A wheelchair's swinging arm is locked down by a sliding bolt, and that bolt is yours. Datum: outer face of the fixed block, outward positive.

The bolt slides in a greased bronze guide, bored 12 mm, whose floor is at −61.5. It shoots into a 12.2 mm hole in the arm's aluminium boss, which lies from 1.5 to 22.5. An M5 handle stud with 10 mm of thread screws in from the side; with the bolt shot its axis is at −12. The handle travels 8 mm inward, and the arm must then swing past freely. A coil spring, 8.5 mm across and 6.3 mm long when solid, stands on the guide's floor and pushes the bolt out. It should be about 18 mm long with the bolt shot.

When somebody leans on the armrest, the arm pushes sideways on the bolt with up to 2,840 N. We make 120 a year.

The bolt is loaded just outside its guide: 2,840 N acts 4.5 mm from the block's face, which is 12.8 N m. On an 11.95 mm solid section that gives 76 MPa. I turn it from 42CrMo4, mainly for hard, lasting flanks against the bronze.

It is 61 mm long, from −52.5 to 8.5. Shot, it reaches 7 mm into the arm's boss, of which the last 1 mm is its chamfer. Drawn back by 8 mm, its tip stands at 0.5, which is 1 mm clear of the arm. Over 50 mm stays in the guide, so a push on the offset handle doesn't cock it.

Drawn back, the bolt's end is only 1 mm from the guide's floor. A pocket 9 mm across and 9 mm deep therefore takes the spring, which then has 10 mm of room and 18 mm when shot. The M5 thread goes right across the bolt.

CAD program (build123d, mm):

```python
"""Latch bolt.

z is the distance from the chair's middle plane, outward positive; the block's outer face, the brief's datum, lies at z = 248.5.
"""

from collections import namedtuple
from functools import cache
from build123d import *

TO_RIGHT = (-1, 0, 0)
PITCH = {3: 0.5, 4: 0.7, 5: 0.8, 6: 1.0, 8: 1.25}  # ISO metric coarse
DRILL_POINT = 0.3  # of the diameter, at 118 degrees
Turning = namedtuple("Turning", "outside inside grooves holes recesses", defaults=((), (), (), ()))  # contours, and grooves outside and inside, in (diameter, z)
Bore = namedtuple("Bore", "at along d depth tap tap_depth through ream", defaults=(None, None, False, False))


def stepped(*rows, edge=0.5, bore=False):
    """The contour of turned steps (diameter, from, to), with every free corner chamfered, and a ramp where only the fit changes."""
    way, points = -1 if bore else 1, []
    for k, (d, z0, z1) in enumerate(rows):
        drops = [way * (d - rows[i][0]) / 2 if 0 <= i < len(rows) else 4 * edge for i in (k - 1, k + 1)]
        for drop, z, inward in zip(drops, (z0, z1), (1, -1)):
            cut = min(edge, drop / 2)
            corner = [(d, z)] if drop <= 0 else [(d, z + inward * edge)] if drop < 0.1 else [(d - way * 2 * cut, z), (d, z + inward * cut)]
            points += corner[::inward]
    return points


def tapped(size, depth, places, along, through=False):
    """Tapped holes; blind ones are drilled three pitches deeper than their thread."""
    return [Bore(at, along, round(size - PITCH[size] + 0.01, 1), depth if through else depth + 3 * PITCH[size], size, depth, through) for at in places]


TUBE = 25
SEAT_X = 196
FRAME_OUT = SEAT_X + TUBE / 2
ARM_IN = 250
ARM_PLATE_T = 5
BLOCK_IN = FRAME_OUT + ARM_PLATE_T
BOLT_D = 12
BOLT_FROM = 196
BOLT_TO = ARM_IN + 7
BOLT_POCKET = (9, 9)
BOLT_HANDLE_Z = BLOCK_IN + 23
HANDLE_STUD = (5, 30)
LATCH_BOLT = Turning(stepped((BOLT_D - 0.05, BOLT_FROM, BOLT_TO), edge=1))
LATCH_BOLT_HOLES = tapped(HANDLE_STUD[0], BOLT_D, [(BOLT_D / 2, 0, BOLT_HANDLE_Z)], TO_RIGHT, through=True)


def half_section(points):
    """A closed outline of (radius, z) points, to be revolved about z."""
    with BuildSketch(Plane.XZ) as section:
        with BuildLine():
            Polyline(*points, close=True)
        make_face()
    return section.sketch


def turn(turning):
    """Revolves a turning, and cuts its grooves and the holes on its axis."""
    inside = turning.inside or [(0, turning.outside[0][1]), (0, turning.outside[-1][1])]
    revolve(half_section([(d / 2, z) for d, z in (*turning.outside, *reversed(inside))]), Axis.Z)
    for d, z0, z1 in turning.grooves:
        revolve(half_section([(d / 2, z0), (d / 2 + 10, z0), (d / 2 + 10, z1), (d / 2, z1)]), Axis.Z, mode=Mode.SUBTRACT)
    for d, z0, z1 in turning.recesses:
        hole(d, z0, z1)
    drill(turning.holes)


def drill(holes):
    """Cuts drilled holes, blind ones with their point; a thread is plain, at its major diameter."""
    for hole in holes:
        r, top = hole.d / 2, (hole.tap or hole.d) / 2
        if hole.through:
            outline = [(0, -0.5), (top, -0.5), (top, hole.depth + 0.5), (0, hole.depth + 0.5)]
        else:
            thread = [(top, hole.tap_depth), (r, hole.tap_depth)] if hole.tap else []
            outline = [(0, -0.5), (top, -0.5), *thread, (r, hole.depth), (0, hole.depth + DRILL_POINT * hole.d)]
        place = Plane(hole.at, z_dir=hole.along).location
        revolve(place * half_section(outline), Axis(hole.at, hole.along), mode=Mode.SUBTRACT)


def rod(d, z0, z1, at=((0, 0),), mode=Mode.ADD):
    """Cylinders along z."""
    with Locations(*[(x, y, (z0 + z1) / 2) for x, y, *_ in at]):
        Cylinder(d / 2, abs(z1 - z0), mode=mode)


def hole(d, z0, z1, at=((0, 0),)):
    rod(d, z0, z1, at, Mode.SUBTRACT)


@cache
def make_latch_bolt():
    with BuildPart() as bolt:
        turn(LATCH_BOLT)
        hole(BOLT_POCKET[0], BOLT_FROM, BOLT_FROM + BOLT_POCKET[1])
        drill(LATCH_BOLT_HOLES)
    return bolt.part


result = make_latch_bolt()
```
